- One of five small pipes that share out liquid refrigerant from a distributor to an evaporator's circuits.
- Datum: the centre of this pipe's socket mouth in the distributor's underside. z runs up along the coil, x away from the fins, y against the air.
- The socket goes up from the datum: bore 5.1, depth 9, of which the pipe takes 8.
- At the other end a brass bush, bore 5.1 and 8 long, has its mouth at x -27.4, y -23.1, z -342.1. It faces +x.
- Both ends are torch brazed.
- Four other sockets share a 15 mm circle with this one, so the next pipes' axes are 8.8 away.
- 33 bar at most. The pipe is cold and wet in use.
- 2,000 a year.

The pipe has to drop 342 beside close neighbours and end square in a bush. I use copper tube, 5 x 0.8, which slips into both 5.1 bores with 0.05 a side for the braze. At 33 bar the wall sees 3.3 x 3.4 / 1.6 = 7 MPa, so the wall is ample.

It leaves the socket straight down and stays upright for about 304, with 3.8 of air to the nearest skins. Only in the last 35 of height does it slant across by 23, to the bush's row. Then it turns square into the bush.

Two bends of radius 10, twice the tube's diameter, do all of this on a tube bender. The last leg keeps about 25 straight after the bend. Of this, 8 fills the bush, so the bend stays well out of the joint. The developed length is about 388.

CAD program (OpenSCAD, mm):

```openscad
// Feeder D, drawn in the coil's frame: the axes run as in the brief, but its datum lies at [335.6, 37.1, 450].

$fn = 96;

T = 1.5;
TUBE_PITCH = 25.4;
PACK_TUBES = 10;
CIRCUITS = 5;
ROW_PITCH = TUBE_PITCH * cos(30);
COIL_DEPTH = 72;
EVAP_PACKS = 2;
FINS = [2.1, 42, 7];  // pitch, fins that the press counts off into a pack, packs along the tubes
FIN_L = FINS[0] * FINS[1] * FINS[2];
BELL_DEPTH = 6;
X_COIL = -14;
X_MOUTH = X_COIL + FIN_L / 2 + T + 10;  // open ends of the hairpins
SOCKET = 8;
X_HEADER = 340;
FEEDER = 5;
FEEDER_CIRCLE = 15;
FEEDER_KNEE = 35;
DISTRIBUTOR_AT = [X_HEADER, 31, 450];
FEEDER_ANGLES = [270, 198, 342, 126, 54];  // from the top circuit down
LINE_WALL = 0.8;
LINE_BEND = 10;

function on_circle(d, angles) = [for (a = angles) d / 2 * [cos(a), sin(a)]];

FEEDER_HOLES = on_circle(FEEDER_CIRCLE, FEEDER_ANGLES);

function unit(v) = v / norm(v);

// Centres and directions along the arc at corner b.
function bend(a, b, c, r) =
    let (
        ahead = unit(b - a),
        on = unit(c - b),
        turn = acos(ahead * on),
        side = unit(on - ahead * (ahead * on)),
        start = b - ahead * r * tan(turn / 2),
        steps = ceil($fn * turn / 360)
    )
    [for (i = [0:steps])
        let (w = turn * i / steps)
        [start + r * (ahead * sin(w) + side * (1 - cos(w))),
         ahead * cos(w) + side * sin(w)]];

// Straights through the points, with an arc at each corner.
function bent_line(points, r) =
    let (last = len(points) - 1)
    concat(
        [[points[0], unit(points[1] - points[0])]],
        [for (i = [1:last - 1])
            each bend(points[i - 1], points[i], points[i + 1], r)],
        [[points[last], unit(points[last] - points[last - 1])]]
    );

// Carries the crosswise vector u along the path without twist.
function crosswise(path, u, i = 0) =
    i == len(path) - 1 ? [u] :
    let (t = path[i][1], next = path[i + 1][1])
    concat([u], crosswise(path, u - (t + next) * (next * u) / (1 + t * next), i + 1));

// y and z of a tube in the coil's frame.
function tube_at(row, k) = [
    COIL_DEPTH / 2 + (row - 1) * ROW_PITCH,
    TUBE_PITCH * (k + 0.25 + 0.5 * (row % 2))
];

// Inlets of the circuits, from the bottom up.
function inlets(packs) =
    let (high = floor(packs * PACK_TUBES / CIRCUITS))
    [for (first = [0:high:packs * PACK_TUBES - 1]) tube_at(0, first)];

EVAP_IN = inlets(EVAP_PACKS);

module bent_tube(d, wall, radius, points) {
    path = bent_line(points, radius);
    start = path[0][1];
    us = crosswise(path, unit(cross(start, abs(start[1]) < 0.9 ? [0, 1, 0] : [1, 0, 0])));
    n = $fn;
    end = 2 * n * (len(path) - 1);

    // Each station has an outer ring of n points, then an inner one.
    skin = [for (i = [0:len(path) - 1])
        let (u = us[i], v = cross(path[i][1], u))
        for (r = [d / 2, d / 2 - wall], j = [0:n - 1])
            path[i][0] + r * (u * cos(360 * j / n) + v * sin(360 * j / n))];

    faces = [for (j = [0:n - 1])
        let (m = (j + 1) % n)
        each concat(
            [[j, m, n + m, n + j],
             [end + j, end + n + j, end + n + m, end + m]],
            [for (i = [0:len(path) - 2])
                let (a = 2 * n * i, b = a + 2 * n)
                each [[a + j, b + j, b + m, a + m],
                      [a + n + j, a + n + m, b + n + m, b + n + j]]]
        )];

    polyhedron(points = skin, faces = faces, convexity = 6);
}

function feeder_way(k) =
    let (
        x = DISTRIBUTOR_AT[0] + FEEDER_HOLES[k][0],
        y = DISTRIBUTOR_AT[1] + FEEDER_HOLES[k][1],
        port = EVAP_IN[len(EVAP_IN) - 1 - k]
    )
    [
        [x, y, DISTRIBUTOR_AT[2] + SOCKET],
        [x, y, port[1] + FEEDER_KNEE],
        [x, port[0], port[1]],
        [X_MOUTH - BELL_DEPTH, port[0], port[1]]
    ];

k = 3;

bent_tube(FEEDER, LINE_WALL, LINE_BEND, feeder_way(k));
```
